This part closes the top of a cabinet's rear cooling door, a folded 1.5 mm steel skin.

Datum: x from the centreline, y from the frame's sealing face towards the servers, z from the door's top.
- The skin spans x = −290 to 299 and reaches out to y = −84. Its face is flat to x = ±212, then slopes back to shoulders at x = ±242, y = −28. Its bends have an inside radius of 6 mm.
- A foam seal, 12 mm high at z = −32, needs a land at y = −7.
- The frame's lip hangs to z = −56, behind the seal.
- The coil's top is at z = −68, x = −250 to 228.4, y = 28 to 132. No air may pass over it.
- The coil stands between two 2 mm casing walls, with inner faces at x = −250 and 230. They end at z = −66 and reach back to y = 150. Their front flanges run out to the skin at y = −7, with tongues up to z = −61.5 at x = −288.5 to −258 and 278.5 to 297.5.
- Two bleed valves, 15 mm across corners, at x = −225, y = 58 and 102.
- A latch rod, 12 x 5 mm, slides upwards at x = 245.5, y = 2 to 7, and is pushed towards the servers with 150 N.
- A door stay's 6 mm pad is welded on at x = −130, y = 25; its screw tip needs 8 mm.
- 1,000 a year.

The lid is at the top, the coil 68 mm lower, and the seal wants a flat land between them. A Z-shaped fold gives all three in one piece of 2 mm DC01, laser cut, bent, welded into the skin and powder coated.

The lid follows the inside of the skin. The riser's face is the seal's land at y = −7. The ledge's upper face is at z = −64, so the stay's 6 mm pad on it still passes 2 mm below the frame's lip. Its underside clears the coil by 2 mm, and it reaches back to y = 150, as far as the casing's walls. The ledge alone doesn't shut off the air: the 2 mm gap would be open over the casing's whole width, 960 mm², and the bleed valves' holes lead into it. So a soft, self-adhesive foam strip, 10 mm wide and 3 mm thick, is stuck under the ledge at y = 36 to 46, from x = −250 to 230, after coating and before the coil goes in. It passes the nearer bleed hole by 2 mm, on the fans' side, so neither hole leads past it. The coil has 2 mm of room below: it goes in that much low, 1 mm clear of the strip, and is then moved up, which squeezes the strip to 2 mm, and screwed to the walls.

Beside the coil the ledge is cut away, except for a tab to y = 14 that guides the latch rod. The tab's window is 12.6 x 5.5 mm. Its edge lies at y = 7, where the rod bears, and the play is on the other side. Two 20 mm holes clear the bleed valves.

CAD program (OpenSCAD, mm):

```openscad
// Top cap.

$fn = 96;

HEAVY = 2;
SKIN = 1.5;
DOOR_R = 6;                                          // inside radius of the skin's bends
HALF = 300;
DOOR_H = 1934;
LEFT = -290;
RIGHT = 299;
GAP = 7;
SHOULDER = -28;
FACE = -84;
FACE_X = 212;
FLANK_X = 242;
CASE_H = 1802;
CASE_L = -250;
CASE_R = 230;
CASE_Y = 150;
CASE_X = (CASE_L + CASE_R) / 2;
CASE_W = CASE_R - CASE_L;
HANDLE_X = 257;
THROW = 11.5;
ROD_W = 12;
ROD_T = 5;
LEDGE_X = 278;
STAY_AT = [-130, 25];
COIL_Y = 80;
HEADER = [50, 92, 660];
HEADER_WALL = 5;
DIVIDER = 6;
CAP = [50, 104, 16];
SHIM = 1.6;
COIL_X = CASE_X - SHIM / 2;
HEADER_X = (CASE_W - SHIM - CAP[0]) / 2;
CHAMBER = [HEADER[0] - 2 * HEADER_WALL, (HEADER[1] - DIVIDER) / 2 - HEADER_WALL];
CHAMBERS = [for (s = [-1, 1]) [0, s * (CHAMBER[1] + DIVIDER) / 2]];
eps = 0.01;

function arc(centre, r, from, to, steps = 24) =
    [for (i = [0:steps])
        let (a = from + (to - from) * i / steps)
        centre + r * [cos(a), sin(a)]];

module block(x, y, z) {
    translate([x[0], y[0], z[0]])
        cube([x[1] - x[0], y[1] - y[0], z[1] - z[0]]);
}

// The inside of the door shell, run past the rear of the case
module door_plan() {
    shift = SKIN * tan(atan2(SHOULDER - FACE, FLANK_X - FACE_X) / 2);
    left = LEFT + SKIN;
    right = RIGHT - SKIN;
    shoulder = SHOULDER + SKIN;
    face = FACE + SKIN;
    flank_x = FLANK_X - shift;
    face_x = FACE_X - shift;
    rear = CASE_Y + 2 * DOOR_R;
    hollow_r = DOOR_R + SKIN;

    linear_extrude(200, center = true)
        offset(r = -hollow_r) offset(delta = hollow_r)
        offset(r = DOOR_R) offset(delta = -DOOR_R)
        polygon([
            [left, rear], [left, shoulder], [-flank_x, shoulder], [-face_x, face],
            [face_x, face], [flank_x, shoulder], [right, shoulder], [right, rear]
        ]);
}

// Closes an end of the shell, meets the seal, and guides a latch rod in its ledge
ledge = HEAVY - (DOOR_H - CASE_H) / 2;               // a foam strip stuck under it closes the gap to the coil
inner_r = HEAVY;
outer_r = 2 * HEAVY;
back = -GAP - HEAVY;

module sheet() {
    rotate([90, 0, 90])
        linear_extrude(2 * HALF, center = true)
        polygon([
            [CASE_Y, ledge],
            each arc([-GAP + inner_r, ledge + inner_r], inner_r, 270, 180),
            each arc([-GAP - outer_r, -outer_r], outer_r, 0, 90),
            [FACE, 0],
            [FACE, -HEAVY],
            each arc([back - inner_r, -HEAVY - inner_r], inner_r, 90, 0),
            each arc([back + outer_r, ledge - HEAVY + outer_r], outer_r, 180, 270),
            [CASE_Y, ledge - HEAVY]
        ]);
}

low = [ledge - 5, ledge + 3];

module cap() {
    difference() {
        intersection() {
            sheet();
            door_plan();
        }
        block([-HALF, CASE_L - HEAVY], [SHOULDER, CASE_Y + eps], low);
        block([LEDGE_X, HALF], [SHOULDER, CASE_Y + eps], low);
        block([CASE_R + HEAVY, HALF], [14, CASE_Y + eps], low);
    }
}

module through_lid() {
    translate([0, 0, ledge])
        linear_extrude(6, center = true)
        children();
}

module rod_window() {
    through_lid()
        translate([HANDLE_X - THROW, HEAVY + ROD_T / 2 - 0.25])
        square([ROD_W + 0.6, ROD_T + 0.5], center = true);
}

// for the bleed valves
module bleed_holes() {
    through_lid()
        for (c = CHAMBERS)
            translate([COIL_X - HEADER_X, COIL_Y + c[1]])
                circle(d = 20);
}

module stay_hole() {
    through_lid()
        translate(STAY_AT)
        circle(d = 8);
}

difference() {
    cap();
    rod_window();
    bleed_holes();
    stay_hole();
}
```
